Each front wheel of a combat robot turns on a fixed axle. The link holds the axle's outer end and ties it to two standoffs from the chassis.

Positions are (y, z) in mm, y toward the tail, z up from the ground.
- Axle: 11.98 diameter at (-88.4, 36.5). It reaches 5.35 into the link from the inner face. A spacer of 18 diameter bears round it.
- Standoffs: 12.7 diameter, ends against the inner face, M6 screws through at (-67.5, 88) and (-18, 77).
- A flat skirt plate lies against the outer face.
- Load: a 3 kN landing on the wheel puts 1.9 kN on the axle hole.
- One part for left and right, two a year, as light as the load allows.

Three points have to be joined in one plane, so the link is a flat triangle with a rounded corner at each hole. It is laser-cut from 6.35 mm 6061-T6.

The axle hole carries the load. It is reamed to 12 mm, because a laser-cut hole would let the axle work loose. With the lead-ins taken off, about 4.5 mm of bore bears: 1,900 N / (12 x 4.5) = 35 N/mm², which the alloy carries easily. The corner round it has a radius of 16 mm, leaving 10 mm of metal beside the hole.

A three-cornered window takes out the middle, and the narrowest arm is still 9 mm wide. The screw holes are 6.6 mm. The axle hole has a 0.4 mm lead-in on both faces, so the link can be turned over for the other side.

CAD program (OpenSCAD, mm):

```openscad
// Front link, drawn lying flat: x and y here are the robot's y and z.

$fn = 96;

SIDE_PLATE = 6.35;
LEAD_IN = 0.4;
CLEAR_6 = 6.6;
WHEEL_D = 73;
FRONT_AXLE = [-88.4, WHEEL_D / 2];
FRONT_POST = [-67.5, 88];
MID_POST = [-18, 77];
// Each circle is [x, y, radius]
FRONT_LINK_OUTLINE = [[FRONT_AXLE.x, FRONT_AXLE.y, 16], [MID_POST.x, MID_POST.y, 10.5], [-69, 86, 11.5]];
FRONT_LINK_WINDOW = [[-67, 51, 4], [-37, 72, 7.5], [-56, 76, 5]];
BEARING_BORE = 12;
eps = 0.01;

// A face bounded by arcs of the circles and the tangents between them.
module outline(circles) {
    hull()
        for (c = circles)
            translate([c.x, c.y]) circle(r = c[2]);
}

module link_blank(shape, window, holes) {
    difference() {
        outline(shape);
        outline(window);
        for (p = holes)
            translate(p) circle(d = CLEAR_6);
    }
}

// Reamed, with a lead-in on both faces, as a link serves either side.
module axle_hole(axle) {
    r = BEARING_BORE / 2;
    translate(axle)
        rotate_extrude()
            polygon([
                [0, -eps],
                [r + LEAD_IN + eps, -eps],
                [r, LEAD_IN],
                [r, SIDE_PLATE - LEAD_IN],
                [r + LEAD_IN + eps, SIDE_PLATE + eps],
                [0, SIDE_PLATE + eps]
            ]);
}

difference() {
    linear_extrude(SIDE_PLATE)
        link_blank(FRONT_LINK_OUTLINE, FRONT_LINK_WINDOW, [FRONT_POST, MID_POST]);
    axle_hole(FRONT_AXLE);
}
```
